The part is a whirling sun, loose on the leg of a toy robot. A child spins it with a fingertip, so it needs something to catch, but nothing that pricks.

Interfaces, all round the leg's axis: rod 8.5 mm, upper collar 11.2 mm, to be passed at assembly, and lower collar 14.4 mm, not to be passed. The sun usually lies on another loose figure, 5.4 mm thick, but may be put on first and then rests on the lower collar. Figures on the neighbouring leg leave a radius of 19 mm when both are pushed up to the hips, where the legs stand closest. A pull of 90 N along the leg must not drag it over the lower collar, and loose it may not fit a 31.7 mm cylinder. One per toy; 60,000 a year.

To make it look as if it turns, and to give a finger something to push, the eight rays are lopsided: each swells in a long arc and then drops back steeply to its root. The tips are rounded to 2.1 mm and reach 18.2 mm. Eight of them leave no direction narrower than about 34 mm, so the sun stays out of the cylinder.

The bore is 11.6 mm, 0.4 mm over the upper collar and 2.8 mm under the lower one. A bead beside it gives a narrow seat, on either face.

I mould it flat in ABS. The rim is 5.4 mm thick with rounded edges, and each ray has a sunk field with a web of 1.2 mm, so that the thick outline does not sink. The fields follow the rays' slant and need no further relief. Their walls, 2.1 mm deep, would drag in the mould if they stood upright, so they lean by 1°, which widens each field by 0.04 mm a side at its mouth.

The part in FreeCAD (millimetres):

```python
"""Sun ring."""

import math
import FreeCAD as App
import Part
from FreeCAD import Vector

LEAD_IN = 0.4  # the chamfer at both mouths of the bore
LOW_COLLAR_R = 7.2
RING_T = 5.4
RING_WEB = 1.2
RING_EDGE = 1.5
RING_BORE_R = 5.8
RING_HUB_R = 8.8
RING_HUB_T = 4
RING_BEAD_R, RING_GROOVE, RING_RECESS_R = 6.6, 0.4, LOW_COLLAR_R + 0.5  # a ring rests on its bead, with the leg's collar loose in its recess
RAY_R, RAY_ROOT_R, RAYS = 18.9, 12, 8


def lathe(points):
    """A solid about Z from (radius, height) corners."""
    section = Part.makePolygon([Vector(r, 0, z) for r, z in points + points[:1]])
    return Part.Face(section).revolve(Vector(0, 0, 0), Vector(0, 0, 1), 360)


def drafted(outline, height, taper):
    """A block on the outline, with sides that lean inwards by taper degrees."""
    bottom = outline.OuterWire
    top = bottom.makeOffset2D(-height * math.tan(math.radians(taper)))
    top = top.translated(Vector(0, 0, height)).Wires[0]
    return Part.makeLoft([bottom, top], True, True)


def pad(outline, height, edge):
    """A drafted block on z = 0 with a rounded top edge."""
    block = drafted(outline, height, 1)
    return block.makeFillet(edge, [e for e in block.Edges if e.CenterOfMass.z > height - 0.01])


def ring(outline, fields):
    """A flat figure about z = 0 with a rounded rim, drafted sunk fields on both faces, and a hub that hangs loosely on a leg."""
    hub = Part.Face(Part.Wire(Part.makeCircle(RING_HUB_R)))
    sunk = [blended(field.cut(hub).Faces[0], 0.5) for field in fields]
    pockets = [drafted(field, RING_T, -1).translated(Vector(0, 0, RING_WEB / 2)) for field in sunk]
    face = RING_HUB_T / 2
    bore = lathe([(0, 0), (RING_BORE_R, 0),
                  (RING_BORE_R + 0.03 * (face - LEAD_IN) / face, face - LEAD_IN), (RING_BORE_R + 0.03 + LEAD_IN, face),
                  (RING_BEAD_R, face), (RING_BEAD_R + 0.1, face - RING_GROOVE), (RING_RECESS_R, face - RING_GROOVE),
                  (RING_RECESS_R + 0.6, RING_T), (0, RING_T)])
    half = pad(outline, RING_T / 2, RING_EDGE).cut(pockets + [bore])
    return half.fuse(half.mirror(Vector(0, 0, 0), Vector(0, 0, 1)))


def blended(sketch, radius, chosen=lambda r: True):
    """The sketch with its corners rounded, or only those at the chosen distances from the centre."""
    block = sketch.extrude(Vector(0, 0, -1))
    corners = [e for e in block.Edges
               if e.BoundBox.ZLength > 0.5 and chosen(math.hypot(e.CenterOfMass.x, e.CenterOfMass.y))]
    return max(block.makeFillet(radius, corners).Faces, key=lambda f: f.CenterOfMass.z)


pitch = 360 / RAYS
at = lambda r, angle: Vector(r * math.cos(math.radians(angle)), r * math.sin(math.radians(angle)), 0)

edges = []
for k in range(RAYS):
    root, tip = at(RAY_ROOT_R, k * pitch), at(RAY_R, (k + 0.95) * pitch)
    edges.append(Part.Arc(root, at(RAY_R - 2.9, (k + 0.42) * pitch), tip).toShape())
    edges.append(Part.LineSegment(tip, at(RAY_ROOT_R, (k + 1) * pitch)).toShape())
outline = Part.Face(Part.Wire(edges))
outline = blended(outline, 2.1, lambda r: r > RAY_R - 1)
outline = blended(outline, 0.8, lambda r: r < RAY_ROOT_R + 1)

fields = []
for k in range(RAYS):
    corners = [at(7, (k + 0.06) * pitch), at(11.4, (k + 0.18) * pitch), at(14, (k + 0.44) * pitch),
               at(15.6, (k + 0.78) * pitch), at(7, (k + 0.78) * pitch)]
    fields.append(Part.Face(Part.makePolygon(corners + corners[:1])))

result = ring(outline, fields)
Part.show(result)
```
